The moving scroll of a vacuum pump must circle without turning. Three small cranks between it and the fixed scroll see to that, while the main shaft drives it. Distances run along the crank from the face of the fixed scroll's bearings.

- Each end runs in two 6900 ball bearings (10×22×6 mm) side by side, with their outer rings pressed into the scrolls.
- The moving scroll's pair begins 6.2 mm away, on an axis offset by 5 mm. The offset must equal the main shaft's throw.
- The crank should float 0.2 mm endwise.
- All three cranks must slip into their bearings together at assembly.
- 1,440 rpm; the load turns with the crank. At worst one crank takes the motor's peak torque at a radius of 122 mm: 11 / 0.122 = 90 N.
- The bearings are sealed, and no other lubricant is allowed.
- 360 cranks a year.

The crank is two parallel pins joined by a web, in one piece, so no joint can shift the 5 mm throw. It is turned from 42CrMo4 in two settings, hardened to 45 HRC and ground on both pins.

Each pin is 12 mm long, for two bearings, and 9.98 mm across. The 0.02 mm of play lets three cranks enter at once. The inner rings don't creep on it, because the load turns with the crank.

Shoulder to shoulder, the crank measures 6 mm in a 6.2 mm space, which gives the float. At each shoulder a 13 mm collar, 1 mm high, touches only the inner ring and holds the web clear of the outer one. The web is a disc of 20 mm, centred between the pins, so it backs both collars fully.

The bearings decide the pins' size. With 90 N at 13.5 mm from the 9.6 mm undercut, the bending stress is 1,215 N mm / 86 mm³ = 14 MPa.

The model, in build123d:

```python
"""Pin crank. Its origin is on the journal's shoulder; the pin lies one orbit radius toward -y."""

import math
from collections import namedtuple
from build123d import *

Bearing = namedtuple("Bearing", "name bore outside width")
BEARING_FIT = 0.01
CENTRE = [(0, 0)]
ORBIT = 5
CRANK_BEARING = Bearing("6900", 10, 22, 6)
CRANK_WEB = 6
CRANK_WEB_D = 20
CRANK_PIN_D = CRANK_BEARING.bore - 2 * BEARING_FIT
CRANK_COLLAR_D = 13


def turn(profile, mode=Mode.ADD, on=Plane.XY):
    """Revolves (radius, height) or (radius, height, corner radius) points about the plane's normal."""
    revolve(outline(profile, Plane(on.origin, on.x_dir, -on.y_dir)), Axis(on.origin, on.z_dir), mode=mode)


def outline(points, on=Plane.XY):
    with BuildSketch(on) as sketch:
        with BuildLine():
            Polyline(*[point[:2] for point in points], close=True)
        make_face()
        for x, y, radius in (point for point in points if len(point) == 3):
            fillet(sketch.vertices().sort_by_distance((x, y, 0))[0], radius)
    return sketch.sketch


def disc(d, z0, z1, at=CENTRE, on=Plane.XY, bore=0, mode=Mode.ADD):
    with BuildSketch(on.offset(z0)) as sketch:
        with Locations(*at):
            Circle(d / 2)
            if bore:
                Circle(bore / 2, mode=Mode.SUBTRACT)
    extrude(sketch.sketch, z1 - z0, dir=on.z_dir, mode=mode)


def journal(d, shoulder, end):
    """The profile of a ground seat, from the wheel's run-out at its shoulder to the lead-in at its end."""
    r, way = d / 2, math.copysign(1, end - shoulder)
    return [(r - 0.2, shoulder), (r - 0.2, shoulder + way * 1.5), (r, shoulder + way * 2), (r, end - way), (r - 0.25, end)]


def crank_pin(shoulder, way):
    """The profile of a seat for two bearings, with the collar that they stop on."""
    end = shoulder + way * 2 * CRANK_BEARING.width
    return [(0, shoulder - way), (CRANK_COLLAR_D / 2, shoulder - way), (CRANK_COLLAR_D / 2, shoulder), *journal(CRANK_PIN_D, shoulder, end), (0, end)]


with BuildPart() as piece:
    disc(CRANK_WEB_D, 1 - CRANK_WEB, -1, [(0, -ORBIT / 2)])
    turn(crank_pin(0, 1))
    turn(crank_pin(-CRANK_WEB, -1), on=Plane((0, -ORBIT, 0)))

result = piece.part
```
